This is the core of a prosthetic finger's last link, under a soft tip. Five per hand, 1,000 a year.

Datum: the joint's 2.5 mm rod; y to the finger's back, z to the tip. The finger ends in a tongue 9.2 mm wide whose flat top, 5.6 mm over the rod, must stop the straight joint.

A loop of 0.7 mm cord comes up in front of the joint and bends it. It passes over a 1.5 mm pin at (-2.8, 2.6) and ends on a steel slide, 3.5 × 3 × 7.6 mm, which an M1.6 screw draws toward the tip. The loop's full load is 1,200 N. A 3.2 mm coil spring on the back runs from a pin in the tongue at (2.6, 4.3) to a 1 mm pin in your part at about (-1.7, 25.3).

The soft tip is 13 × 11.2 mm at its root and held by two M2 screws from one side. In thumbs the joint is fixed by a 1.5 mm pin at (2.6, 4.3).

Two cheeks, 9.5 mm apart, straddle the tongue with 0.15 mm a side. Between them the throat lands flat on the tongue when the finger is straight. Bosses 6.2 mm in diameter, 15 mm apart over their outer faces, carry the rod.

The 1,200 N of the cord decides the inside. The cord wraps a lip of the throat, rounded on both sides so as not to cut it, and then runs straight to the slide in a 3.6 mm pocket. A 2.2 mm wall closes the pocket's top and bears the screw's head: 1,200 N on 4.5 mm² is 265 MPa, which 7075-T6 stands.

A slot in the back gives the spring its way. The stem leans 12° forward for a natural bend, is 19 mm long, and has two M2 threads in one side for the soft tip.

It is milled from solid, with holes for both kinds of digit so that one part serves all five. Hard anodising protects the surfaces on which cord and rod rub.

The part in CadQuery (millimetres):

```python
"""Joint fork. The second link's core. Its throat stops on the tongue when the finger is straight. The tendon wraps the throat's lip, which is round on both sides,
and runs straight on to the adjuster in the stem's pocket; the wall over that pocket bears the adjuster's screw."""

from math import cos, radians, sin, tan
import cadquery as cq

FAR = 150
PITCH = {1.6: 0.35, 2: 0.4, 2.5: 0.45, 3: 0.5, 4: 0.7, 6: 0.5, 9: 0.5}
CLEAR = {1.6: 1.8, 2: 2.2, 2.5: 2.9, 3: 3.4, 4: 4.3}
RUN = 0.04
BOND = 0.05
HARD_COAT = 0.03
PIN_D, FINE_PIN_D = 1.5, 1
JOINT_D, TONGUE_W, FORK_PLAY, FORK_R, FORK_W, FORK_BOSS_D, THROAT = 2.5, 9.2, 0.15, 6.2, 15, 6.2, 5.6
TENDON_PIN = (-2.8, 2.6)
SPRING_PIN = (2.6, 4.3)
SPRING_SLOT_W = 3.6
LIP_Y, LIP_R, LIP_FRONT, LIP_FRONT_R = -3, 1.3, -4.7, 1  # the throat's lip: its back, in the stem, and its front
FORK_HOLES = [(JOINT_D + RUN + HARD_COAT, (0, 0)), (PIN_D + BOND, TENDON_PIN), (PIN_D + BOND, SPRING_PIN)]
STEM_AT, STEM_LEAN, STEM_W, STEM_Y, STEM_R, STEM_L, STEM_PIN = (1, 8), 12, 7, (-3.8, 2.8), 1.2, 19, (1, 17.5)
STEM_NOSE = [(STEM_Y[1], 18.2), (2, STEM_L), (-2.8, STEM_L), (STEM_Y[0], 14)]
STEM_BODY_W, STEM_BODY_Y, STEM_BODY_R, STEM_BODY_L = 8.6, (-4.3, 1.4), 2, 11.8
SPRING_ROOM, CHANNEL_SLOPE, TENDON_POCKET = (-0.95, 3.75), 1, (3.6, -1.45, 9.6)  # in the stem: front and back; degrees; width, floor and top
ADJUSTER_SCREW_Y = -2.7
TIP_SCREWS = [(-0.7, 4), (-0.7, 9)]
TIP_THREAD = 3.3
FORK_ROWS = [(-6.5, 12.6, -6.5, 6.3, 3), (-1.5, 14.3, -6.7, 7, 3), (3.5, 14.3, -6.2, 7, 3.4)]  # z, width, front, back, corner
TIP_ROOT = (13, 11.2, 4.8)  # width, depth, corner
STEM = cq.Location((0, *STEM_AT), (1, 0, 0), STEM_LEAN)
CHANNEL = STEM * cq.Location((0, SPRING_ROOM[0], 0), (1, 0, 0), -CHANNEL_SLOPE)


def in_stem(y, z):
    """A point of the stem's middle plane, as y and z of the fork."""
    return (STEM * cq.Location((0, y, z))).toTuple()[0][1:]


def polar(r, angle):
    return r * cos(radians(angle)), r * sin(radians(angle))


def outline(*corners):
    """A closed sketch through the corners; a third number rounds its corner."""
    sketch = cq.Sketch().polygon([c[:2] for c in (*corners, corners[0])])
    for u, v, r in (c for c in corners if len(c) == 3 and c[2]):
        sketch = sketch.reset().vertices(cq.selectors.NearestToPointSelector((u, v, 0))).fillet(r)
    return sketch.reset()


def patch(u0, u1, v0, v1, low=0, high=None):
    """A rectangle whose lower and upper corners are rounded."""
    high = low if high is None else high
    return outline((u0, v0, low), (u1, v0, low), (u1, v1, high), (u0, v1, high))


def strip(width, v0, v1, low=0, high=None):
    return patch(-width / 2, width / 2, v0, v1, low, high)


def disc(d, at=(0, 0)):
    return cq.Sketch().push([at]).circle(d / 2).reset()


def along_z(sketch, z0, z1):
    return cq.Workplane("XY", origin=(0, 0, z0)).placeSketch(sketch).extrude(z1 - z0)


def across(sketch, width):
    """Extrudes a sketch drawn in y and z, evenly to both sides."""
    return cq.Workplane("YZ", origin=(-width / 2, 0, 0)).placeSketch(sketch).extrude(width)


def placed(body, place=STEM):
    return cq.Workplane(obj=body.val().moved(place))


def tapped(x, point, d, depth):
    """A blind thread towards -x, with its core hole three pitches deeper."""
    mouth = cq.Workplane("YZ", origin=(x, *point))
    core = mouth.circle((d - PITCH[d]) / 2).extrude(-(depth + 3 * PITCH[d]))
    return cq.Workplane("YZ", origin=(x, *point)).circle(d / 2).extrude(-depth).union(core)


def oval(width, depth, corner):
    return strip(width, -depth / 2, depth / 2, corner)


def stem():
    return (
        along_z(strip(STEM_W, *STEM_Y, STEM_R), -0.5, STEM_L)
        .intersect(across(outline((STEM_Y[0], -1), (STEM_Y[1], -1), *STEM_NOSE), FAR))
        .union(along_z(strip(STEM_BODY_W, *STEM_BODY_Y, STEM_BODY_R, 0), -0.5, STEM_BODY_L))
    )


pocket_w, pocket_floor, pocket_top = TENDON_POCKET
lip_back = STEM_AT[0] + LIP_Y / cos(radians(STEM_LEAN)) + (STEM_AT[1] - THROAT) * tan(radians(STEM_LEAN))
lip = outline((LIP_FRONT, THROAT, LIP_FRONT_R), (lip_back, THROAT, LIP_R), in_stem(LIP_Y, 1), (LIP_FRONT, STEM_AT[1]))
eye = across(
    outline(in_stem(-10, -5), in_stem(pocket_floor, -5), in_stem(pocket_floor, 2), in_stem(-10, 2)), pocket_w
).cut(across(lip, FAR))
side = across(disc(2 * FORK_R), FAR).union(
    across(outline(polar(FORK_R, 140), (0, 0), polar(FORK_R, -10), (8.5, 12), (-4, 12), (-4.6, 6.5)), FAR)
)
pocket = (
    cq.Workplane("XZ", origin=(0, pocket_floor, 0))
    .placeSketch(strip(pocket_w, 0, pocket_top, 0, 1.05))
    .extrude(FAR)
)
adjuster_hole = (
    cq.Workplane("XY", origin=(0, ADJUSTER_SCREW_Y, pocket_top - 1)).circle(CLEAR[1.6] / 2).extrude(FAR)
)

rows = [strip(*row).moved(cq.Location((0, 0, z))) for z, *row in FORK_ROWS]
fork = (
    cq.Workplane("XY")
    .placeSketch(*rows, oval(*TIP_ROOT).moved(STEM))
    .loft()
    .intersect(side)
    .union(across(disc(FORK_BOSS_D), FORK_W))
    .union(placed(stem()))
    .cut(across(patch(-FAR, FAR, -FAR, THROAT), TONGUE_W + 2 * FORK_PLAY))
    .cut(placed(across(patch(0, FAR, -5, FAR), SPRING_SLOT_W), CHANNEL))
    .cut(eye)
    .cut(placed(pocket))
    .cut(placed(across(patch(-FAR, FAR, STEM_BODY_L, FAR), SPRING_SLOT_W)))
    .cut(placed(adjuster_hole))
)
for d, point in FORK_HOLES:
    fork = fork.cut(across(disc(d, point), FAR))
fork = fork.cut(placed(across(disc(FINE_PIN_D, STEM_PIN), FAR)))
for point in TIP_SCREWS:
    fork = fork.cut(placed(tapped(STEM_BODY_W / 2, point, 2, TIP_THREAD)))

result = fork
```
